Two of these join each foot of a toy robot to its leg, one in front and one behind. Datum: the ankle's axis at the leg's middle; y along the axis toward the horn, z up, in mm.
- Leg: a 7.2 bore in its end wall, which lies from y 16 to 17.5; the bore's mouth widens to 7.8 over the last 0.3. The foot rocks ±25°.
- Servo, at the rear only: spline 4.8 across, 20 teeth, 0.25 deep, y 13.4 to 17.1, tapped M2; screw head 4 across, 1.6 high.
- Shoe: pushed up from below. Its floor, z −10.5 to −12, has a slot 7.1 wide, y 17.75 to 19.9. Ribs 7.1 apart guide the horn above it.
- Sole: added later; its floor at z −13.5 can carry the horn. It is screwed to the shoe alone, and has a socket round the horn's tip, 7.1 wide, y 17.1 to 19.2.
- Loads: 0.16 N m at stall; 50 N down with the weight on one foot.
- The shoe must hold before the sole is on. One piece for all places; 400,000 a year.

One shape serves as driven horn and as plain pivot. A 7 mm hub, 5.8 mm long, runs in the leg's bore; acetal suits that rubbing. Its inner end has the spline's socket, which the front horns simply leave empty. The screw's head is sunk flush, 1.6 mm deep.

A lever goes down from the hub to the sole's floor, so weight passes through it and not through the barb. It is 7 mm wide and 2 mm thick at the hub. Stall torque puts about 14 N on it at the shoe's floor, which bends its root with 110 N mm, or 7 MPa. Weight asks more: the leg's wall bears on the hub about 2.2 mm inside the lever's middle, so 50 N can bend the root the thin way, also with 110 N mm, but at 24 MPa, and press it with 4 MPa besides. The worst place is lower, at the top of the shoe's floor, where the lever is only 1.43 mm thick: its middle is 1.9 mm outside the load there, so 50 N can bend it with 95 N mm, or 40 MPa, and press it with 5 MPa. Acetal yields at about 65 MPa, so it holds. A 0.6 mm fillet rounds the corner between hub and lever.

Toward its tip the lever thins to 1.3 mm so that it can flex. A 0.6 mm barb then snaps under the shoe's floor and holds the shoe, not only until the sole is screwed on but for good, as the sole is screwed to the shoe alone. The barb grips by 0.55 mm, and the sole's socket leaves the tip only 0.1 mm to move outward, so it can't let go. Bevelled corners at the tip lead it between the ribs.

CAD program (FreeCAD, mm):

```python
"""Ankle horn."""

import math
import FreeCAD as App
import Part
from FreeCAD import Vector

ANKLE_Z = 16
PLAY = 0.1
CLEAR_D = 2.3
COUNTERBORE_D = 4.3
LEAD_IN = 0.3
SPLINE_D, SPLINE_L, SPLINE_TEETH, SPLINE_DEPTH = 4.8, 3.7, 20, 0.25  # 4.8 mm servo spline
ANKLE_SERVO_Y = 13.4
HORN_D, HORN_FROM, HORN_Y, HORN_T, HORN_TIP_T, HORN_BARB = 7, 14, 17.8, 2, 1.3, 0.6
HORN_ROOT_R = 0.6
HORN_SCREW_HEAD = (4, 1.6)
SOLE_Z = 4
SOLE_FLOOR = 2.5
Z = Vector(0, 0, 1)
SIDES = (1, -1)


def polar(r, degrees):
    return r * math.cos(math.radians(degrees)), r * math.sin(math.radians(degrees))


def beyond(point, way, size):
    """All that lies past a plane."""
    box = Part.makeBox(size, size, size, Vector(-size / 2, -size / 2, 0))
    return box.transformed(App.Placement(point, App.Rotation(Z, way)).toMatrix())


def servo_spline(d, z):
    points = [Vector(*polar(d / 2 - SPLINE_DEPTH * (k % 2), 180 * k / SPLINE_TEETH), z) for k in range(2 * SPLINE_TEETH)]
    return Part.Face(Part.makePolygon(points + points[:1]))


def spline_socket(body, d, mouth_z, depth):
    """The socket for a servo's spline, with its lead-in."""
    body = body.cut(servo_spline(d + 0.04, mouth_z - depth).extrude(Z * depth))
    r = d / 2 + LEAD_IN
    return body.cut(Part.makeCone(r, r - 2 * LEAD_IN, 2 * LEAD_IN, Vector(0, 0, mouth_z), -Z))


# z runs along the ankle's axis, from the lever's outer face into the leg; x points down. The lever's barb snaps under the shoe's floor with about 15 N
length, drop, catch = HORN_Y + HORN_T - HORN_FROM, ANKLE_Z - SOLE_FLOOR, ANKLE_Z - SOLE_Z + PLAY / 2
horn = Part.makeCylinder(HORN_D / 2, length)
horn = horn.makeChamfer(LEAD_IN, [e for e in horn.Edges if e.CenterOfMass.z > length - 0.01])

half_width = HORN_D / 2 - 0.02
barb = [(drop, HORN_T - PLAY), (catch + 0.3, HORN_T + HORN_BARB), (catch, HORN_T + HORN_BARB), (catch, HORN_T)]
outline = [(0, 0), (HORN_D / 2, 0), (catch, HORN_T - HORN_TIP_T), (drop, HORN_T - HORN_TIP_T), *barb, (0, HORN_T)]
points = [Vector(x, -half_width, z) for x, z in outline]
lever = Part.Face(Part.makePolygon(points + points[:1])).extrude(Vector(0, 2 * half_width, 0))
horn = horn.fuse(lever).removeSplitter()

# the fillet between hub and lever
root_r, root_z = HORN_D / 2 + HORN_ROOT_R, HORN_T + HORN_ROOT_R
low = Vector(0, -root_r, HORN_T)
middle = Vector(0, -root_r + HORN_ROOT_R * math.sqrt(0.5), root_z - HORN_ROOT_R * math.sqrt(0.5))
high = Vector(0, -HORN_D / 2, root_z)
sides = Part.makePolygon([
    high,
    Vector(0, -HORN_D / 2 + PLAY, root_z),
    Vector(0, -HORN_D / 2 + PLAY, HORN_T - PLAY),
    Vector(0, -root_r, HORN_T - PLAY),
    low,
])
profile = Part.Face(Part.Wire(sides.Edges + [Part.Arc(low, middle, high).toShape()]))
root = profile.revolve(Vector(0, 0, 0), Z, 180)
root = root.common(Part.makeBox(2 * HORN_D, 2 * half_width, length, Vector(-HORN_D, -half_width, 0)))
horn = horn.fuse(root).removeSplitter()

for s in SIDES:  # lead-in for the shoe's ribs
    horn = horn.cut(beyond(Vector(drop - 0.5, s * HORN_D / 2, 0), Vector(1, s, 0), 8))
horn = spline_socket(horn, SPLINE_D, length, SPLINE_L + ANKLE_SERVO_Y - HORN_FROM)
horn = horn.cut(Part.makeCylinder(COUNTERBORE_D / 2, HORN_SCREW_HEAD[1]))
horn = horn.cut(Part.makeCylinder(CLEAR_D / 2, length))

result = horn.removeSplitter()
Part.show(result)
```
